This piece closes a robot's pedestal and carries its shoulder reducer, motor and end stop. Datum: shoulder axis on the pedestal's top face; y to the rear, z up; mm.
- Pedestal top: 120 wide from y -58 to 118, then 96 wide to y 152. M5 threads at x ±53, y -38, 40 and 106; 10 mm dowels standing 13 high at (-40, -49) and (42, 113).
- Reducer: ring 110 across, seat at z 10, twelve M4 on a 102 circle. Its thin diaphragm, inside 85, must not be pressed.
- Motor flange from below: spigot 64, 8 long, four M4 on an 80 circle.
- Stop at y 73: tenon 90 x 26, 4.5 high, M6 at (±35, 93). It pushes sideways with 18 kN.
- Conduit gland M36 x 1.5 at (0, 116); clip bracket below, M3 at (±27, 94); an earth screw.
- No grease may leak. The arm passes at z 44.
- 200 a year.

Reducer and motor must share one axis, so both bores belong in one piece, cut on a mill. I use 6061-T6 plate, 18 mm thick.

The reducer sits in a recess 8 mm deep, which leaves a 10 mm floor. An O-ring groove lies under the ring's stiff rim, and the floor is sunk 0.5 mm under the diaphragm. The motor flange's threads are blind, with 1.3 mm left above them, so grease cannot creep out along the screws.

The stop's tenon drops into a seat 5 mm deep. Between its 4 mm corner radii its end bears flat on 18 x 4 mm: 18 kN gives 250 MPa, which this alloy carries, since in bearing it yields only near 380 MPa, and its screws need not. The dowel holes are reamed 0.02 mm over size, so that the plate slips onto the pedestal's pins.

The outline follows the pedestal. The M5 heads are sunk 6 mm, and the edges that hands meet are broken 0.5 mm.

The part in CadQuery (millimetres):

```python
"""Top plate."""

import math
import cadquery as cq

PITCH = {3: 0.5, 4: 0.7, 5: 0.8, 6: 1, 8: 1.25}
TAP_DRILL = {3: 2.5, 4: 3.3, 5: 4.2, 6: 5, 8: 6.8}
CLEARANCE = {3: 3.4, 4: 4.5, 5: 5.5, 6: 6.6, 8: 9}
COUNTERBORE = {3: 6, 4: 8, 5: 10, 6: 11, 8: 14}
DRILL_POINT = 140
LEAD_IN = 0.5
EDGE_BREAK = 0.5  # chamfer of the cut edges that a hand meets
CORD, GROOVE_W, GROOVE_DEPTH = 1.5, 2, 1.15  # O-rings
DOWEL_D, DOWEL_L, DOWEL_IN, DOWEL_ROOM = 10, 28, 15, 1.5  # ROOM: left in the hole beyond each end
DOWEL_SLIP = 0.02


def tan(angle):
    return math.tan(math.radians(angle))


def polar(radius, angle):
    return radius * math.cos(math.radians(angle)), radius * math.sin(math.radians(angle))


def bolt_circle(d, count, start=0):
    return [polar(d / 2, start + 360 * k / count) for k in range(count)]


def grid(xs, ys):
    return [(x, y) for x in xs for y in ys]


def both(size):
    return -size, size


def shifted(points, x, y=0):
    return [(px + x, py + y) for px, py in points]


J1_REDUCER = {"od": 110, "pilot": 85, "ring_pcd": 102, "m": 4, "seat_seal": 88}
RING_SCREWS = 12
DIAPHRAGM_RELIEF = 0.5  # the diaphragm stands back so far from its rim's face, and the seat is sunk so far under it


def ring_holes(reducer):
    return bolt_circle(reducer["ring_pcd"], RING_SCREWS, 180 / RING_SCREWS)


ADAPTER_SPIGOT = 64
ADAPTER_HOLES, ADAPTER_THREAD, ADAPTER_DRILL = bolt_circle(80, 4), 7.1, 8.2  # blind and flat, so that no grease gets through
SEAT_FLOOR = 10
BODY_W = 120
BODY_FRONT = -58
BODY_REAR = 118
BOX_W = 96
BOX_REAR = 152
TOP_SCREWS = grid(both(53), (-38, 40, 106))
TOP_DOWELS = [(42, 113), (-40, -49)]  # they hold the end stop's blow without the screws' friction
TOP_T, TOP_R, TONGUE_R, TOP_GRIP = 18, 2, 9, 12
GLAND_Y = 116
GLAND_M = 36
TOP_EARTH, UNDER_THREAD = (-30, 78), 9  # every earth point is masked bare for its serrated washer
BRACKET_W = 64
BRACKET_LEG = 10
BRACKET_HOLES = grid(both((BRACKET_W - BRACKET_LEG) / 2), (22,))
SEAT_PLAY = 0.1
ANVIL_Y, ANVIL_W, ANVIL_L, ANVIL_R, ANVIL_SUNK = 73, 90, 26, 4, 5  # its tenon, and the seat for it
ANVIL_HOLES = grid(both(35), (20,))


def turned(*points):
    """The solid of a half section of (radius, z) points, revolved about z."""
    return cq.Workplane("XZ").polyline(points).close().revolve(360, (0, 0, 0), (0, 1, 0))


def pilot_depth(m, depth):
    return depth + 3 * PITCH[m]


def drilled_hole(d, depth):
    """A drilled hole, upward from z = 0."""
    return turned((0, 0), (d / 2, 0), (d / 2, depth), (0, depth + d / 2 / tan(DRILL_POINT / 2)))


def tapped_hole(m, depth):
    """A blind thread and its tap drill, upward from z = 0."""
    thread = cq.Workplane("XY").circle(m / 2).extrude(depth)
    return drilled_hole(TAP_DRILL[m], pilot_depth(m, depth)).union(thread)


def placed(tool, points):
    """Copies of a tool at points of the underside."""
    return cq.Workplane("XY").pushPoints(points).eachpoint(lambda loc: tool.val().moved(loc))


def reducer_bore(reducer):
    """The recess of a reducer, the relief under its diaphragm and the bore for its motor adapter."""
    recess_r, relief_r, spigot_r = reducer["od"] / 2, reducer["pilot"] / 2 - DIAPHRAGM_RELIEF, ADAPTER_SPIGOT / 2
    return turned(
        (0, 0),
        (spigot_r + LEAD_IN, 0),
        (spigot_r, LEAD_IN),
        (spigot_r, SEAT_FLOOR - DIAPHRAGM_RELIEF),
        (relief_r, SEAT_FLOOR - DIAPHRAGM_RELIEF),
        (relief_r, SEAT_FLOOR),
        (recess_r, SEAT_FLOOR),
        (recess_r, TOP_T - LEAD_IN),
        (recess_r + LEAD_IN, TOP_T),
        (0, TOP_T),
    )


def top_plate_outline():
    """Corners (x, y), clockwise from the front left."""
    left = [(-BODY_W / 2, BODY_FRONT), (-BODY_W / 2, BODY_REAR), (-BOX_W / 2, BODY_REAR), (-BOX_W / 2, BOX_REAR)]
    return left + [(-x, y) for x, y in left[::-1]]


TOP_M3 = [(-x, GLAND_Y - y) for x, y in BRACKET_HOLES]

underside = cq.Workplane("XY")
seat = cq.Workplane("XY", origin=(0, 0, SEAT_FLOOR))
top = cq.Workplane("XY", origin=(0, 0, TOP_T))

plate = (
    cq.Workplane("XY")
    .polyline(top_plate_outline())
    .close()
    .extrude(TOP_T)
    .edges("|Z exc (<X or >X or <Y or >Y)")
    .fillet(TONGUE_R)
    .edges("|Z and (<X or >X or <Y or >Y)")
    .fillet(TOP_R)
    .faces("<Z or >Z")
    .edges()
    .chamfer(EDGE_BREAK)
)

# seat of the reducer and its motor adapter
plate = (
    plate.cut(reducer_bore(J1_REDUCER))
    .copyWorkplane(seat)
    .circle((J1_REDUCER["seat_seal"] + CORD + GROOVE_W) / 2)
    .circle((J1_REDUCER["seat_seal"] + CORD - GROOVE_W) / 2)
    .cutBlind(-GROOVE_DEPTH)
    .copyWorkplane(seat)
    .pushPoints(ring_holes(J1_REDUCER))
    .circle(J1_REDUCER["m"] / 2)
    .cutBlind(-SEAT_FLOOR)
    .copyWorkplane(underside)
    .pushPoints(ADAPTER_HOLES)
    .circle(TAP_DRILL[4] / 2)
    .cutBlind(ADAPTER_DRILL)
    .copyWorkplane(underside)
    .pushPoints(ADAPTER_HOLES)
    .circle(4 / 2)
    .cutBlind(ADAPTER_THREAD)
)

# counterbored screw holes, then the chamfer on their mouths
plate = (
    plate.copyWorkplane(top)
    .pushPoints(TOP_SCREWS)
    .cboreHole(CLEARANCE[5], COUNTERBORE[5], TOP_T - TOP_GRIP)
    .copyWorkplane(top)
    .pushPoints(TOP_SCREWS)
    .cskHole(CLEARANCE[5], COUNTERBORE[5] + 2 * EDGE_BREAK, 90)
)

plate = plate.cut(placed(drilled_hole(DOWEL_D + DOWEL_SLIP, DOWEL_L - DOWEL_IN + DOWEL_ROOM), TOP_DOWELS))

# seat of the stop anvil
anvil_seat = (
    cq.Workplane("XY", origin=(0, ANVIL_Y, TOP_T))
    .rect(ANVIL_W + SEAT_PLAY, ANVIL_L + SEAT_PLAY)
    .extrude(-ANVIL_SUNK)
    .edges("|Z")
    .fillet(ANVIL_R)
)
plate = plate.cut(anvil_seat).copyWorkplane(top).pushPoints(shifted(ANVIL_HOLES, 0, ANVIL_Y)).hole(6)

plate = plate.cut(placed(tapped_hole(3, UNDER_THREAD), TOP_M3))
plate = plate.cut(placed(tapped_hole(4, UNDER_THREAD), [TOP_EARTH]))
plate = plate.copyWorkplane(top).pushPoints([(0, GLAND_Y)]).hole(GLAND_M)  # M36 x 1.5

result = plate
```
